The rear of a servo motor needs a lid that keeps out dust and splashes and gives access to the shaft's end; 20,000 are needed a year. All stations run rearward from the housing's rear face: a 137.84 mm spigot stands 7 mm out with a 2 mm O-ring in its groove, the shaft nut, 25 mm across, ends at 8 mm, the shaft's 13.6 mm tail at 24 mm, and electrical plugs at 9.5 mm. The housing is about 153.5 mm across with shallow vee corners and has M5 threads at (-37, 66) mm from the axis, X right and Y up seen from the motor's front, and at its quarter turns, while a plug on the axis, turned by hand, brings an M25 x 1 thread 4.3 mm long behind a 2.2 mm neck whose O-ring seals in a 26 mm bore.

A shallow lid with sunk screw heads and a central boss suits die casting, here in A380. Only the joint face, the spigot bore and the plug's seat and thread are machined.

The lid is 16 mm deep with a 4 mm end wall. That leaves 12 mm inside, 2.5 more than the electrical plugs need. The boss for the M25 x 1 thread stands only 2.5 mm in from the wall and stays 1.5 mm clear of the shaft nut.

The 138 mm bore is 7.5 mm deep, so the flat faces meet before the spigot bottoms. Its mouth opens over 2 mm at 20 degrees to lead the O-ring in. The four screws lie 75.7 mm from the axis, outside that ring, and need no seals. Small cores thin the corners, which would otherwise be solid lumps beside a 4 mm wall.

The model, in CadQuery:

```python
"""Cover."""

from math import atan2, cos, radians, sin, tan
import cadquery as cq

HALF = 96  # half the width of the motor's body, which is wider than the cover; here it only makes the facing cut wide enough
COVER_L = 16
STOCK, BORE_STOCK = 0.5, 0.4
DRAFT_SHORT = 3
RAMP_L, RAMP_ANGLE = 2, 20  # lead-in that an O-ring rides over, ISO 3601-2
HOUSING_HALF, HOUSING_FLAT, HOUSING_VEE, HOUSING_R = 77, 38, 54, 6
COVER_SPIGOT_D = 138
JOINT_SPIGOT_L = 7
COVER_WALL = 4
COVER_CORES = (((-69.5, 34), 8.5), ((-71.5, 23), 5.5), ((-72.5, 15), 4), ((-61.5, 43), 4.5), ((-27, 70.5), 6), ((-19.5, 72), 4.5), ((-13, 72.5), 3.5), ((-45, 60), 4))  # place and size in each quarter
COVER_SCREW_XY = (-37, 66)
COVER_SINK_D = 9.2
COVER_SINK_L = 5.5
PLUG_THREAD = 25
PLUG_NECK_L = 2.2
PLUG_SEAT_D = 26
PLUG_BOSS_L = 6.5


def pinwheel(point):
    """Four places, a quarter turn apart."""
    x, y = point
    return [(x, y), (-y, x), (-x, -y), (y, -x)]


def lean(length, angle):
    """What a draft takes over a length."""
    return length * tan(radians(angle))


def turned(*corners):
    """(radius, z) corners, revolved about Z; a third number rounds that corner."""
    points = [corner[:2] for corner in corners]
    clockwise = sum(a[0] * b[1] - a[1] * b[0] for a, b in zip(points, points[1:] + points[:1])) < 0
    if clockwise:
        points = points[::-1]
    sketch = cq.Sketch().polygon(points + points[:1])
    for u, v, *radius in corners:
        if radius:
            sketch = sketch.vertices(cq.selectors.NearestToPointSelector((u, v, 0))).fillet(radius[0]).reset()
    return cq.Workplane("XZ").placeSketch(sketch).revolve(360, (0, 0, 0), (0, 1, 0))


def bore(diameter, mouth, floor, lead_in, angle=45):
    """A bore with a lead-in at its mouth, clear for 1 mm outside it."""
    r, out, flare = diameter / 2, 1 if mouth > floor else -1, lean(lead_in, angle)
    return turned((0, mouth + out), (r + flare, mouth + out), (r + flare, mouth), (r, mouth - out * lead_in), (r, floor), (0, floor))


def taper_pins(places, diameter, wide_at, narrow_at, angle, edge=0):
    """The holes that core pins leave."""
    tip = (diameter / 2 - lean(abs(narrow_at - wide_at), angle), narrow_at)
    pin = turned((0, wide_at), (diameter / 2, wide_at), (*tip, edge) if edge else tip, (0, narrow_at)).val()
    return cq.Workplane("XY").newObject([pin.moved(cq.Location((x, y, 0))) for x, y in places])


def housing_corners(inset=0):
    """The square with shallow vee corners that the rear housing and the cover share."""
    slope = atan2(HOUSING_HALF - HOUSING_VEE, HOUSING_VEE - HOUSING_FLAT)
    half, flat, vee = HOUSING_HALF - inset, HOUSING_FLAT - inset * tan(slope / 2), HOUSING_VEE - inset / (sin(slope) + cos(slope))
    return [pinwheel(point)[k] for k in range(4) for point in ((half, flat), (vee, vee), (flat, half))]


def cover_casting():
    """Origin on the face that meets the rear housing; Z points to the motor's front, so stations toward the rear are negative here."""
    floor, boss_end, boss_r = -COVER_L + COVER_WALL, -COVER_L + PLUG_BOSS_L, PLUG_THREAD / 2 + 4.5
    corners = housing_corners(0.2)
    outline = cq.Sketch().polygon(corners + corners[:1]).vertices().fillet(HOUSING_R).reset()
    cover = (
        cq.Workplane(cq.Plane((0, 0, STOCK), (1, 0, 0), (0, 0, -1)))
        .placeSketch(outline)
        .extrude(COVER_L + STOCK, taper=1.2)
        .faces("<Z")
        .edges()
        .fillet(1.5)
    )
    cover = cover.cut(taper_pins([(0, 0)], COVER_SPIGOT_D - 2 * BORE_STOCK, STOCK, floor, DRAFT_SHORT, 2))
    cover = cover.union(turned((0, boss_end), (boss_r, boss_end, 1), (boss_r + 0.3, floor - 0.1, 1.2), (boss_r + 3, floor - 0.1), (boss_r + 3, floor - 1), (0, floor - 1)))
    for place, diameter in COVER_CORES:
        cover = cover.cut(taper_pins(pinwheel(place), diameter, STOCK, floor, DRAFT_SHORT, 0.8))
    cover = cover.cut(taper_pins(pinwheel(COVER_SCREW_XY), COVER_SINK_D + 0.6, -COVER_L, -COVER_L + COVER_SINK_L, 4))
    return cover.cut(taper_pins(pinwheel(COVER_SCREW_XY), 6.4, STOCK, -COVER_L + COVER_SINK_L, 2.5))


result = (
    cover_casting()
    .cut(cq.Workplane("XY").circle(2 * HALF).extrude(1))
    .cut(bore(COVER_SPIGOT_D, 0, -JOINT_SPIGOT_L - 0.5, RAMP_L, RAMP_ANGLE))
    .cut(cq.Workplane("XY", origin=(0, 0, -COVER_L - 1)).circle(PLUG_THREAD / 2).extrude(COVER_L + 1))
    .cut(bore(PLUG_SEAT_D, -COVER_L, -COVER_L + PLUG_NECK_L, 0.3))
)
```
